- Carries one line from an RJ45 plug's blade to a circuit board: 1 A, at most 20 milliohms, 750 matings.
- Datum: the jack's face and its lower edge; mm.
- Plug: stops 8.5 deep; its blade's edge is 9.74 to 10.0 up and lifts the contact by about 0.5. At least 1 N is wanted on the lowest blade.
- Board: 0.8 thick, top 13.8 up, front end 3.4 deep; solder pad on top, 4.65 to 7.1 deep, with a 0.05 film.
- An insulating bar grips the rear end of the part on the board's top, from 7.45 to 9.95 deep.
- Guide slot for the free end: 0.6 wide, from 10.7 deep; its floor is 7.7 up at 11.5 deep.
- Neighbours alike at 1.02 pitch; 0.36 of air between them.
- Sixteen a coupler: 4.8 million a year.

The spring has to fit between a blade and a board that lies above it. A straight beam of 5 from the board's end would strain 1.5 × 0.45 × 0.5 / 5² = 1.35%; phosphor bronze C5210 in spring temper yields near 0.7%. So the contact is a hairpin round the board's end, about 10 long from blade to solder. The sum for a straight beam doesn't hold for it: the front of the bend is strained most, on a lever of 5.4 from the blade. I expect 1.9 N on the highest blade, which makes 1.9 × 5.4 × 6 / (0.6 × 0.45²) = 507 MPa, and 1.15 times that, 583 MPa, on the inside of the curve. Over a modulus of 110,000 MPa this is 0.53%, still below yield.

It is stamped from 0.45 strip in a progressive die, and plated with gold over nickel. The inside radius is 0.9, twice the thickness. The part is 0.6 wide round the bend, where it works hardest, which leaves 0.42 to its neighbour. The beam narrows to 0.45 and slopes down 25 degrees into its slot.

The hairpin is left 1.2 degrees open, so the tip rests on the slot's floor with a preload. The program draws it as fitted, at 25 degrees; the die must form it to 26.2. Formed as drawn, it would lose 0.09 of deflection at the blade, which at (1.9 - 1.1) / 0.26 = 3.1 N/mm is some 0.3 N, and miss the 1 N. I expect 1.1 N on the lowest blade, to be tested. The leg widens again at its end, to lock in the bar. Resistance of the metal is 0.00013 × 10 / 0.2025 = 6 milliohms.

CAD program (OpenSCAD, mm):

```openscad
// Contact, drawn as fitted; its free shape is 1.2 degrees further open.

$fn = 96;
eps = 0.01;

FACE_H = 16;
LENGTH = 32;
SEAM = LENGTH / 2;
CONTACT_W = 0.45;
CONTACT_T = 0.45;
CONTACT_R = 0.9;
CONTACT_ANGLE = 25;
CONTACT_TIP_Y = 11.5;
LEG_END = 9.3;
HAIRPIN_Y = 3.45;
HAIRPIN_W = 0.6;
BEAM_TAPER_Y = [3.6, 4.4];
LEG_WAIST_Y = [4.7, 5.2, 8.3, 8.6];
SOLDER_T = 0.05;
BOARD_T = 0.8;
BOARD_Z = 13;
LEG_Z = BOARD_Z + BOARD_T + SOLDER_T;
SIDES = [-1, 1];

// Height of a contact's underside along its beam, or of a line that lies `lift` further into the strip.
function beam_z(y, lift = 0) =
    LEG_Z - CONTACT_R - (CONTACT_R + CONTACT_T - lift) / cos(CONTACT_ANGLE)
    - (y - HAIRPIN_Y) * tan(CONTACT_ANGLE);

// Point at a distance from point p = [y, z], square to the beam and towards its underside.
function below(p, distance) = p - distance * [sin(CONTACT_ANGLE), cos(CONTACT_ANGLE)];

// Points of an arc about a centre, from angle a to angle b.
function arc(centre, r, a, b) =
    let (n = ceil($fn * abs(b - a) / 360))
    [for (i = [0 : n]) let (t = a + (b - a) * i / n) centre + r * [cos(t), sin(t)]];

// [y, width] pairs
BEAM_WIDTHS = [
    [BEAM_TAPER_Y[0], HAIRPIN_W],
    [BEAM_TAPER_Y[1], CONTACT_W],
    [SEAM, CONTACT_W],
    [SEAM, HAIRPIN_W]
];
LEG_WIDTHS = [
    [LEG_WAIST_Y[0], HAIRPIN_W],
    [LEG_WAIST_Y[1], CONTACT_W],
    [LEG_WAIST_Y[2], CONTACT_W],
    [LEG_WAIST_Y[3], HAIRPIN_W]
];

half = CONTACT_T / 2;
outer_r = CONTACT_R + CONTACT_T;
hairpin = [HAIRPIN_Y, LEG_Z - CONTACT_R];
tip = [CONTACT_TIP_Y, beam_z(CONTACT_TIP_Y, half)];

module strip() {
    rotate([90, 0, 90])
        linear_extrude(HAIRPIN_W, center = true)
            polygon(concat(
                [[LEG_END, LEG_Z]],
                arc(hairpin, CONTACT_R, 90, 270 - CONTACT_ANGLE),
                [below(tip, -half), below(tip, half)],
                arc(hairpin, outer_r, 270 - CONTACT_ANGLE, 90),
                [[LEG_END, LEG_Z + CONTACT_T]]
            ));
}

// Material beside the strip, from height z up, that leaves it with the given widths.
module waste(widths, z) {
    edge = HAIRPIN_W / 2 + eps;
    for (side = SIDES)
        translate([0, 0, z])
            linear_extrude(FACE_H)
                polygon(concat(
                    [for (w = widths) [side * w[1] / 2, w[0]]],
                    [[side * edge, widths[len(widths) - 1][0]], [side * edge, widths[0][0]]]
                ));
}

module contact() {
    difference() {
        strip();
        waste(BEAM_WIDTHS, BOARD_Z - FACE_H);
        waste(LEG_WIDTHS, BOARD_Z);
    }
}

contact();
```
